This is the floor of a 45 kg indoor kiosk, joining its skirt, frame, wheels and feet; each wheel support can press up with 225 N. From a datum on the top face's centreline (x across, y rearward), the 1.2 mm skirt is 400.5 mm wide outside, from y −252.8 to 292.8, with corners R45 in front and R20 behind; it passes the plate ahead of y 110, has 30 mm notches at y −143, and stands on the plate behind y 110. Tabs 3 mm thick and 30 long come up along x at x ±153.5, y −230.5, −149.5, 199.5 and 280.5, and along y at x ±166.5, y −120 and 85; M8 studs pass at x ±190 on those last two lines, 20 mm tubes stand at x ±120, y 140, M4 threads are needed at (±70, −20), (38, 170) and (92, 170), and 7.6 mm screw heads hang down at (±25, −95) and (±25, 55); 1,200 a year.

Almost everything here is a position, so I want one flat piece that locates its neighbours for welding. Laser-cut 3 mm S235 does that: every slot is cut in one setting with 0.1 mm of gap a side, and nothing needs folding.

The outline changes at y 110. Ahead of it the plate fits inside the skirt, with one 30 mm tab a side reaching through the notches. Behind it the plate widens to the full 400.5 mm, so that the walls can stand on it.

The stud holes are 10.5 mm, which gives an M8 stud 1.25 mm all round; it must turn freely and puts no load here. That leaves 3.7 mm of steel to the edge. The M4 threads are clinched nuts in 5.4 mm holes, since 3 mm of plate is little thread for screws that come out in service. The hanging screw heads drop into 8.2 mm holes, so whatever they hold can lie flat.

CAD program (CadQuery, mm):

```python
"""Base plate. Fits inside the skirt; its tabs enter the walls, and the sides stand on its wider rear end."""

import math
import cadquery as cq

THIN = 1.2  # sheet of the skirt
SEAM = 0.1  # gap at a welded seam
TAB_L = 30
CLINCH = {3: (4.2, 6.3, 1.5), 4: (5.4, 7.9, 2), 6: (8.7, 11, 4)}  # self-clinching nuts: shank, body, height
FOOT_Z, FOOT_W = 18, 411
FOOT_FRONT, FOOT_REAR = -258, 298
TAPER = 3  # every wall leans in by this
FRONT_R = 45
REAR_R = 20
FRONT_WRAP = 100  # the skirt's front piece reaches this far round each side, so that the seam lies clear of the front wheels' sweep
TOE_Y = 110
BASE_T, BASE_TAB_Y = 3, FOOT_FRONT + FRONT_WRAP + TAB_L / 2
TUBE, TUBE_R = 20, 3  # frame of box tube
FRAME_X = 120
FRAME_Y = 140
TRACK = 307
CASTOR_Y = (-190, 240)
CASTOR_H = 70
STOOL = (68, 84, 45)  # wheel supports under the plate: width, depth, height
STANCE, LEVELLER_Y = 380, (-120, 85)  # across, and between the front wheels' sweep and TOE_Y
LEVELLER_HOLE = 10.5
FOOT_BRACKET_IN = 25
SUPPLY_AT = (0, -20)
SUPPLY_HOLES = (150, 50)
SUPPLY_EAR = 70
SUPPLY_PILOT = 8.2
MAINS_FILTER_AT, MAINS_FILTER_EAR = (65, 170), 27


def cos(degrees):
    return math.cos(math.radians(degrees))


def tan(degrees):
    return math.tan(math.radians(degrees))


BASE_Z = CASTOR_H + STOOL[2] + BASE_T


def grid(dx, dy, about=(0, 0)):
    return [(about[0] + i * dx / 2, about[1] + j * dy / 2) for i in (-1, 1) for j in (-1, 1)]


def pair(dx, about=(0, 0)):
    return [(about[0] - dx, about[1]), (about[0] + dx, about[1])]


CASTORS = [(x, y) for y in CASTOR_Y for x in (-TRACK / 2, TRACK / 2)]
STOOL_TABS = [(x, y + k * (STOOL[1] - BASE_T) / 2) for x, y in CASTORS for k in (-1, 1)]
LEVELLERS = [p for y in LEVELLER_Y for p in pair(STANCE / 2, (0, y))]
FOOT_BRACKET_TABS = [p for y in LEVELLER_Y for p in pair((STANCE + BASE_T) / 2 - FOOT_BRACKET_IN, (0, y))]
SUPPLY_BOLTS = grid(*SUPPLY_HOLES[::-1], SUPPLY_AT)
SUPPLY_PLATE_BOLTS = pair(SUPPLY_EAR, SUPPLY_AT)
MAINS_FILTER_BOLTS = pair(MAINS_FILTER_EAR, MAINS_FILTER_AT)

skin = (BASE_Z - FOOT_Z) * tan(TAPER)
inset = skin + THIN / cos(TAPER) + SEAM

front = (
    cq.Workplane("XY", origin=(0, FOOT_FRONT + inset, 0))
    .rect(FOOT_W - 2 * inset, TOE_Y + SEAM - FOOT_FRONT - inset, centered=(True, False))
    .extrude(-BASE_T)
    .edges("|Z and <Y")
    .fillet(FRONT_R - 1)
)
rear = (
    cq.Workplane("XY", origin=(0, TOE_Y + SEAM, 0))
    .rect(FOOT_W - 2 * skin, FOOT_REAR - skin - TOE_Y - SEAM, centered=(True, False))
    .extrude(-BASE_T)
    .edges("|Z and >Y")
    .fillet(REAR_R)
)
tabs = cq.Workplane("XY", origin=(0, BASE_TAB_Y, 0)).rect(FOOT_W - 2 * skin, TAB_L).extrude(-BASE_T)
tubes = (
    cq.Workplane("XY")
    .pushPoints(pair(FRAME_X, (0, FRAME_Y)))
    .rect(TUBE + 2 * SEAM, TUBE + 2 * SEAM)
    .extrude(-BASE_T)
    .edges("|Z")
    .fillet(TUBE_R)
)

plate = (
    front.union(rear)
    .union(tabs)
    .cut(tubes)
    .faces(">Z")
    .workplane(origin=(0, 0, 0))
    .pushPoints(STOOL_TABS)
    .rect(TAB_L + 2 * SEAM, BASE_T + 2 * SEAM)
    .cutThruAll()
    .pushPoints(FOOT_BRACKET_TABS)
    .rect(BASE_T + 2 * SEAM, TAB_L + 2 * SEAM)
    .cutThruAll()
    .pushPoints(MAINS_FILTER_BOLTS + SUPPLY_PLATE_BOLTS)
    .hole(CLINCH[4][0])
    .pushPoints(SUPPLY_BOLTS)
    .hole(SUPPLY_PILOT)
    .pushPoints(LEVELLERS)
    .hole(LEVELLER_HOLE)
)

result = plate
```
